Inside a robot arm, a small servo motor stands shaft down over a belt and needs a mount that can slide 2.5 mm each way, fore and aft, to tension it. The motor has a 40 mm square flange, a 30 mm pilot and four M4 screws on 46 mm; from its axis, four fixed posts, 7 mm across flats with M4 threads, stand 45 mm to each side, 12.4 mm behind and 12.6 mm ahead. Two M3 cable posts belong 37.5 mm to each side, and the fitter draws the mount with a force gauge at 100 N, about the belt's peak pull too. Other drives and the cover leave 25 mm behind, 24 mm ahead and 53 mm to each side, travel included. Yearly need: 1,500, for dry indoor use.

All the interfaces lie in one plane, so a flat plate does the job: S235 steel, 4.76 mm, laser cut, tapped and zinc plated. Steel of this thickness holds the M4 and M3 threads directly, without nuts on the belt side.

The plate is 42 × 102 mm. With 2.5 mm of travel it reaches 23.5 mm fore and aft, inside the room given. Four slots, 4.5 mm wide with 5 mm between end centres, give the travel and still leave metal on the 7 mm posts.

The pilot hole is 30.4 mm, a loose fit, because the belt's tension sets the motor's place and not the hole. A 5 mm hole midway between the slots on each side takes the force gauge's hooks, so the pull is even and the plate doesn't skew.

The part in CadQuery (millimetres):

```python
"""Roll motor plate. Holds the roll motor on four posts, over the lift belt."""

import cadquery as cq

ROLL_MOTOR_PILOT = 30
ROLL_MOTOR_CIRCLE = 46
ROLL_X = 132.4
BOSS_Y = 45
PLATE_WIDTH = 102
ROLL_FEET = (120, 145)
SLOT_TRAVEL = 5
PULL_HOLE = 5
THICK = 4.76
ROLL_PLATE_LONG = 42
ROLL_CLIP_Y = 37.5
CLEAR = {2: 2.2, 3: 3.4, 4: 4.5, 5: 5.5, 8: 9}


def both(*spots):
    """The spots on either side of the X axis."""
    return [(x, side * y) for x, y in spots for side in (1, -1)]


def feet(places, origin=0):
    return both(*[(x - origin, BOSS_Y) for x in places])


PULL_SPOTS = both((0, BOSS_Y))


plate = (
    cq.Workplane("XY")
    .box(ROLL_PLATE_LONG, PLATE_WIDTH, THICK, centered=(True, True, False))
    .edges("|Z")
    .fillet(5)
    # pilot
    .faces(">Z")
    .workplane(origin=(0, 0, THICK))
    .hole(ROLL_MOTOR_PILOT + 0.4)
    # slots in which the plate slides to tension its belt
    .pushPoints(feet(ROLL_FEET, ROLL_X))
    .slot2D(SLOT_TRAVEL + CLEAR[4], CLEAR[4])
    .cutThruAll()
    .pushPoints(PULL_SPOTS)
    .hole(PULL_HOLE)
    # motor screws
    .polarArray(ROLL_MOTOR_CIRCLE / 2, 45, 360, 4)
    .hole(4)
    # clip posts
    .pushPoints(both((0, ROLL_CLIP_Y)))
    .hole(3)
)

result = plate
```
